An encoder rides on the tail of a motor shaft, and its body, 0.2 kg and 58 mm across, must be kept from turning without being forced out of line. Seen from the shaft axis, the motor offers two posts with M4 threads at (±40, 0). The encoder has two ears with M3 threads at (0, ±23.5), whose faces lie just behind the posts'. Its hub, 16 mm across, turns through the middle. The shaft's runout and the tolerances along and across the axis must be taken up freely, yet any twist appears as a position error, and at high gain as vibration. The air is at about 100 °C, and 10,000 are needed a year.

Stiff in twist and soft in every other direction means thin links laid out round the axis. The plate is an H of stainless spring steel 301, 0.5 mm thick, stamped with all its slots and holes in one die.

Each of the four screw pads hangs on two links, 1.5 mm wide. The four links at the posts run upright and yield sideways; the four at the ears run sideways and yield up and down. Along the axis the thin sheet simply bends. Twisting the encoder would have to stretch the links lengthwise, and that they resist.

Estimates still to be tested are 150 and 100 N/mm across the axis and 5,000 Nm/rad in twist. With a body of about 0.8 kg cm² that puts the twisting resonance above 1 kHz.

The slots' corners are rounded by 1 to 2 mm against fatigue, and a 20 mm hole clears the hub by 2 mm.

The model, in CadQuery:

```python
"""Torque plate."""

import math
import cadquery as cq

CLEARANCE = {2.5: 2.9, 3: 3.4, 4: 4.5, 5: 5.5, 8: 9}
POST_AT = 40
PLATE_T = 0.5
PLATE_BORE = 20
LINK_W = 1.5
PLATE_BODY, PLATE_HEIGHT, EAR_LINK_END, POST_LINK_END, POST_PAD, EAR_PAD = (33, 17.5), 30, 26, 24, 4.75, 4  # from the middle
ENCODER_EARS = 23.5


def polar(radius, degrees):
    return radius * math.cos(math.radians(degrees)), radius * math.sin(math.radians(degrees))


def swung(corners, degrees):
    """Corners (x, y) or (x, y, radius), turned about the axis."""
    c, s = polar(1, degrees)
    return [(x * c - y * s, x * s + y * c, *radius) for x, y, *radius in corners]


def both_sides(corners):
    """The corners on one side of the x axis, and their mirror images before them."""
    return [(x, -y, *radius) for x, y, *radius in corners] + corners[::-1]


def around(corners, count=4):
    return [corner for k in range(count) for corner in swung(corners, k * 360 / count)]


POSTS = around([(POST_AT, 0)], 2)
EARS = around([(0, ENCODER_EARS)], 2)


def toward(start, end, distance):
    """The point at a distance from start, on the way to end."""
    t = distance / math.dist(start[:2], end[:2])
    return start[0] + t * (end[0] - start[0]), start[1] + t * (end[1] - start[1])


def sheet(corners):
    """A sheet of the plate's thickness through square corners (x, y, radius)."""
    outline = cq.Workplane("XY").moveTo(*toward(corners[-1], corners[0], corners[-1][2]))
    for k, corner in enumerate(corners):
        before, after = corners[k - 1], corners[(k + 1) % len(corners)]
        outline = (
            outline
            .lineTo(*toward(corner, before, corner[2]))
            .tangentArcPoint(toward(corner, after, corner[2]), relative=False)
        )
    return outline.close().extrude(PLATE_T)


def plate_outline():
    """An H, with a pad and two links along each of its four sides."""
    post, ear = POST_AT + LINK_W / 2, ENCODER_EARS + LINK_W / 2
    quarter = [(EAR_PAD, ENCODER_EARS + EAR_PAD, 2), (EAR_PAD, ear, 1), (EAR_LINK_END, ear, 1), (EAR_LINK_END, PLATE_HEIGHT, 2), (post, PLATE_HEIGHT, 2), (post, POST_PAD, 1), (POST_AT + POST_PAD, POST_PAD, 2.5)]
    return around(both_sides(quarter), 2)


def plate_slots():
    """The four slots that part the links from the H."""
    def slot(body, link, end, pad):
        edge = link - LINK_W / 2
        return both_sides([(body, end, 1.5), (edge, end, 1.5), (edge, pad, 1), (link - pad, pad, 2)])
    post, ear = slot(PLATE_BODY[0], POST_AT, POST_LINK_END, POST_PAD), slot(PLATE_BODY[1], ENCODER_EARS, EAR_LINK_END, EAR_PAD)
    return [post, swung(ear, 90), swung(post, 180), swung(ear, 270)]


plate = sheet(plate_outline())
for corners in plate_slots():
    plate = plate.cut(sheet(corners))

plate = (
    plate
    .faces(">Z").workplane(origin=(0, 0, PLATE_T))
    .hole(PLATE_BORE)
    .pushPoints(POSTS).hole(CLEARANCE[4])
    .pushPoints(EARS).hole(CLEARANCE[3])
)

result = plate
```
